A sampling probe, 3.2 mm across, hangs from a plastic holder that lowers it into vials. It needs steadying where it leaves the holder's underside, by a small bush that can be replaced when worn.

The holder has an M5 × 0.5 thread on the probe's axis, open from below. The thread starts 1.5 mm inside the face, after a 5.5 clearance, and ends 13.5 deep. The probe drops through from above and must pass freely, without tools.

At the lowest position a steel strip stands beside the bush, 3.8 mm from the probe's axis, and a fixed guide lies 19 mm under the holder's face. The bush takes only light side loads; piercing forces go into the holder. Rinse water and dilute reagents run down the probe.

Reagent on the probe reaches this bush, so it is stainless 316, passivated after machining.

It is turned from 6 mm hexagon bar. The bar's own flats take the spanner, and its corners reach 3.46 mm from the axis, inside the strip's 3.8. The next common hexagon, 7 mm, reaches 4.04 and would hit. The collar is 5 mm high, well above the guide.

The stud is 12 long, and its end stops short of the thread's. The 3.3 bore leaves the probe 0.1 on the diameter over 17 mm of length: free enough to drop through, long enough to keep it upright. The fine thread matters here. Under M5 × 0.5 about 0.5 mm of wall is left over the bore; the usual 0.8 pitch would leave under 0.4.

A 0.3 chamfer starts the thread. Turning, threading and drilling share one chucking, so bore and thread are concentric.

The model, in build123d:

```python
"""Probe hub. A bush that steadies the probe under the holder."""

from build123d import *

LOW = (Align.CENTER, Align.CENTER, Align.MIN)
HUB_BORE = 3.3
HUB = (6, 5, 12)


def hexagon(af, z, depth, mode=Mode.ADD):
    with BuildSketch(Plane.XY.offset(z)) as outline:
        RegularPolygon(af / 2, 6, major_radius=False)
    extrude(outline.sketch, amount=depth, mode=mode)


flats, high, stud = HUB
with BuildPart() as hub:
    hexagon(flats, 0, -high)
    Cylinder(5 / 2, stud, align=LOW)  # M5 x 0.5
    chamfer(hub.edges().group_by(Axis.Z)[-1], 0.3)
    Hole(HUB_BORE / 2)

result = hub.part
```
